Two short hydraulic cylinders tilt a forklift's forks. Each swings by less than a degree on two trunnions, and each trunnion needs a bearing block on the back of a 20 mm steel plate.

The trunnion is 18 mm across and 16.2 mm long, PTFE-lined, with its axis 18 mm behind the plate. The block may neither rub on the cylinder's body nor stand out past the trunnion's end. The plate can be tapped M8 above and below the axis. Everything, heads included, must stay within 50 mm of the plate's back.

At 160 bar a cylinder pushes with 20 kN, and the blocks are pulled away from the plate with half of that each. The cylinder goes on with its blocks already in place. We need 600 a year.

Each block is pulled off the plate with 10 kN, so it works as a short beam between two M8 screws that take 5 kN each. I saw it from C45 flat bar, 16 mm wide, 35 mm deep and 72 mm long, then drill, ream and blacken it.

The screws stand 26 mm above and below the trunnion. That leaves 12.5 mm of steel between bore and screw hole. Bending at the bore is 10 kN × 52 mm / 4 = 130 N m, or about 46 MPa in the section that remains.

The bore is reamed to 18.05 mm. Over 18 x 16 mm the pressure is 35 MPa, which the trunnion's lining takes at this slow swing. The block is closed round the trunnion, with no cap to align, because it slides on before the cylinder is mounted. With 8 mm screw heads it stands 43 mm off the plate.

The part in CadQuery (millimetres):

```python
"""Trunnion block. The plate's back is at x = -80, and the block stands on it toward +x; the trunnion lies along y, at z = 0."""

import cadquery as cq

FACE_X = (-100, -80)
TRUNNION_X = -62
TRUNNION_D = 18
TRUNNION_T = 16
TRUNNION_H = 35
TILT_BOLTS = (-26, 26)
CLEAR = {3: 3.4, 4: 4.5, 5: 5.5, 6: 6.6, 8: 9, 10: 11, 12: 13.5, 16: 17.5}

block = cq.Workplane("XY", origin=(FACE_X[1], 0, 0)).box(
    TRUNNION_H, TRUNNION_T, 2 * TILT_BOLTS[1] + 20, centered=(False, True, True)
)
trunnion_hole = (
    cq.Workplane("XZ", origin=(TRUNNION_X, 0, 0))
    .circle((TRUNNION_D + 0.05) / 2)
    .extrude(TRUNNION_T, both=True)
)
bolt_holes = (
    cq.Workplane("YZ", origin=(FACE_X[1], 0, 0))
    .pushPoints([(0, v) for v in TILT_BOLTS])
    .circle(CLEAR[8] / 2)
    .extrude(TRUNNION_H)
)

result = block.cut(trunnion_hole).cut(bolt_holes)
```
